A miniature motor drives a quadcopter's rotor through one pair of spur gears, and this is the small gear on the motor's shaft. Measured from the motor's face along its shaft, a bearing nose stands out 0.4 mm, the mating wheel lies from 0.6 to 2.1 mm, the 1.0 mm shaft ends at 3.0 mm and the housing's floor is at 3.45 mm. The wheel is acetal with 50 teeth, module 0.3, 20° pressure angle and a profile shift of -0.35, and its axis is 9.15 mm away. The gear carries 1.2 mN m at up to 34,500 rpm, runs dry, and is needed 240,000 times a year.

Centre distance fixes the tooth count: 2 x 9.15 / 0.3 = 61, less the wheel's 50, leaves 11. So few teeth would be undercut at the root. A profile shift of +0.35 all but removes that, and it balances the wheel's -0.35 so that the distance holds.

I mould it in PA6, which runs well dry against acetal and gives enough to be pressed on.

- **Length:** 2.4 mm, from 0.5 to 2.9 mm off the motor's face. It covers the whole wheel, and the extra length grips the shaft.
- **Bore:** 0.95 mm on a 1.0 mm shaft. Three small flutes let the lands between them yield, which eases the hoop stress of the press fit. About 0.7 mm of plastic remains between flute and tooth root.
- **Details:** a countersink starts the shaft, and the teeth are thinned by 0.03 mm for backlash.

CAD program (FreeCAD, mm):

```python
"""Pinion. Its outer end, 2.9 mm off the motor's face, lies on z = 0; z rises toward the motor, and the countersink faces it."""

import math
import FreeCAD as App
import Part
from FreeCAD import Vector

MODULE = 0.3
PINION_TEETH = 11
SHIFT = 0.35
PRESSURE_ANGLE = 20
PINION_LASH = 0.03
MOTOR_SHAFT_D = 1.0
PINION_W = 2.4
PINION_BORE = 0.95
FLUTE_D = 0.4
SINK_ANGLE = 82


def tan(degrees):
    return math.tan(math.radians(degrees))


def polar(radius, degrees):
    return Vector(radius * math.cos(math.radians(degrees)), radius * math.sin(math.radians(degrees)), 0)


def teeth(count, shift, lash):
    """An involute wheel's outline, with a tooth on +x."""
    pitch = MODULE * count / 2
    base, tip, root = pitch * math.cos(math.radians(PRESSURE_ANGLE)), pitch + MODULE * (1 + shift), pitch - MODULE * (1.4 - shift)
    involute = lambda r: math.sqrt((r / base) ** 2 - 1) - math.acos(base / r)
    thick = MODULE * (math.pi / 2 + 2 * shift * tan(PRESSURE_ANGLE)) - lash
    spread = lambda r: math.degrees(thick / 2 / pitch + involute(pitch) - involute(max(r, base)))
    flank, step = (root, (root + tip) / 2, tip), 360 / count
    edges = []
    for k in range(count):
        rising = [polar(r, k * step - spread(r)) for r in flank]
        falling = [polar(r, k * step + spread(r)) for r in reversed(flank)]
        edges += [
            Part.Arc(*rising).toShape(),
            Part.makeLine(rising[-1], falling[0]),
            Part.Arc(*falling).toShape(),
            Part.makeLine(falling[-1], polar(root, (k + 1) * step - spread(root))),
        ]
    return Part.Face(Part.Wire(edges))


pinion = teeth(PINION_TEETH, SHIFT, PINION_LASH).extrude(Vector(0, 0, PINION_W))

sink = PINION_BORE / 2 + 0.2
bore = Part.makeCylinder(PINION_BORE / 2, PINION_W + 2, Vector(0, 0, -1))
countersink = Part.makeCone(sink, 0, sink / tan(SINK_ANGLE / 2), Vector(0, 0, PINION_W), Vector(0, 0, -1))
pinion = pinion.cut(bore).cut(countersink)

# three flutes leave lands that give to the shaft
flute = Part.makeCylinder(FLUTE_D / 2, PINION_W + 2, Vector(-(MOTOR_SHAFT_D / 2 - FLUTE_D / 4), 0, -1))
for k in range(3):
    pinion = pinion.cut(flute.rotated(Vector(0, 0, 0), Vector(0, 0, 1), 180 + k * 120))

result = pinion
Part.show(result)
```
